One of these, 30,000 a year, lets the trailing wheel of a toy car turn freely in an ABS block, without grease on a dusty floor. The block's bore is 11.05 mm long and narrows from 7.0 mm at the far face to 6.77 mm at the wheel's side, and the axle is pushed in from the far face before the wheel goes on by hand with less than 40 N. The wheel's hub has a socket 5.4 mm square and 10 mm deep, with a mouth flared to 6.2 mm and a thin rib in each wall, 5 mm apart across the socket; a hard press on the car loads the wheel with 11 N, 4 mm outside the hub's inner end.

The square end has to pass through the bearing first, and that sets the sizes. A stud 5.06 mm square with 0.9 mm corners measures 6.4 mm across them, so it goes through the 6.77 mm bore, and it is 0.06 mm tight on the hub's ribs.

The journal tapers with the bore, from 6.75 to 6.5 mm, and keeps about 0.25 mm of play all along. It is 11.35 mm long, which leaves 0.3 mm of end float between the wheel and a 9 mm head. Its end face overlaps the hub's flared mouth by only about 0.15 mm at the middle of each side, a narrow stop that I accept so that the axle stays one piece.

Acetal runs dry on ABS. The axle is moulded hollow from both ends, with 1.4 mm of wall round the journal, to avoid sinks in the running surface. At the stud's root the load gives 11 × 4 / 16.4 = 2.7 MPa with a flat side up, and 11 × 4 / 13.0 = 3.4 MPa each time a corner comes round.

CAD program (FreeCAD, mm):

```python
"""Rear axle. Measured from the shoulder that the wheel stops on."""

import math
import FreeCAD as App
import Part
from FreeCAD import Vector

GRID = 10
EDGE_R = 0.5
LEAD_IN = 0.4
DRAFT = 0.6  # degrees, on the journal and in the bore from the head; the outside of the axle's stud has none
WALL_DRAFT = 1
WHEEL_BACK = -4
WHEEL_SOCKET = 5
WHEEL_GRIP = 0.06
WHEEL_STUD_L, WHEEL_STUD_BORE, WHEEL_STUD_R = 6, 3.5, 0.9
REAR_X = -4.7
REAR_BLOCK_X = -15
BEAM_W = GRID - 0.2  # width of the block that carries the axle
JOURNAL_D = 6.75
AXLE_HEAD_D = 9
AXLE_HEAD_T = 1.2
END_FLOAT = 0.15
REAR_HUB_X = REAR_X + WHEEL_BACK


def square_boss(size, corner, z0, z1, draft=DRAFT):
    """A drafted square boss or core pin with round corners, on the z axis, that has its full size at z0."""
    inset = abs(z1 - z0) * math.tan(math.radians(draft))
    outlines = []
    for a, z in ((size / 2, z0), (size / 2 - inset, z1)):
        outlines.append(Part.makePolygon([Vector(-a, -a, z), Vector(a, -a, z), Vector(a, a, z),
                                          Vector(-a, a, z), Vector(-a, -a, z)]))
    pin = Part.makeLoft(outlines, True, True)
    corners = [e for e in pin.Edges if abs(e.CenterOfMass.z - (z0 + z1) / 2) < 0.01]
    return pin.makeFillet(corner, corners)


def boss(x, y, d, z0, z1, draft=DRAFT):
    """A drafted round boss or core pin that has its full diameter at z0."""
    height = z1 - z0
    return Part.makeCone(d / 2, d / 2 - height * math.tan(math.radians(draft)), height, Vector(x, y, z0))


def stud(size, height, bore, corner):
    """A hollow square stud on z = 0."""
    peg = Part.makeBox(size, size, height, Vector(-size / 2, -size / 2, 0))
    peg = peg.makeFillet(corner, [e for e in peg.Edges if abs(e.CenterOfMass.z - height / 2) < 0.01])
    peg = peg.makeChamfer(LEAD_IN, [e for e in peg.Edges if e.CenterOfMass.z > height - 0.01])
    return peg.cut(square_boss(bore, EDGE_R, height, 0, WALL_DRAFT))


BEARING_END = REAR_HUB_X - REAR_BLOCK_X - END_FLOAT
JOURNAL_L = BEAM_W / 2 + BEARING_END + 2 * END_FLOAT


def wheel_stud():
    return stud(WHEEL_SOCKET + WHEEL_GRIP, WHEEL_STUD_L, WHEEL_STUD_BORE, WHEEL_STUD_R)


head_z = -JOURNAL_L - AXLE_HEAD_T
axle = Part.makeCylinder(AXLE_HEAD_D / 2, AXLE_HEAD_T, Vector(0, 0, head_z))
axle = axle.makeChamfer(0.3, [e for e in axle.Edges if e.CenterOfMass.z < head_z + 0.01])
axle = axle.fuse([boss(0, 0, JOURNAL_D, -JOURNAL_L, 0), wheel_stud()]).removeSplitter()
axle = axle.cut(boss(0, 0, JOURNAL_D - 2.8, head_z, -1.4))

result = axle
Part.show(result)
```
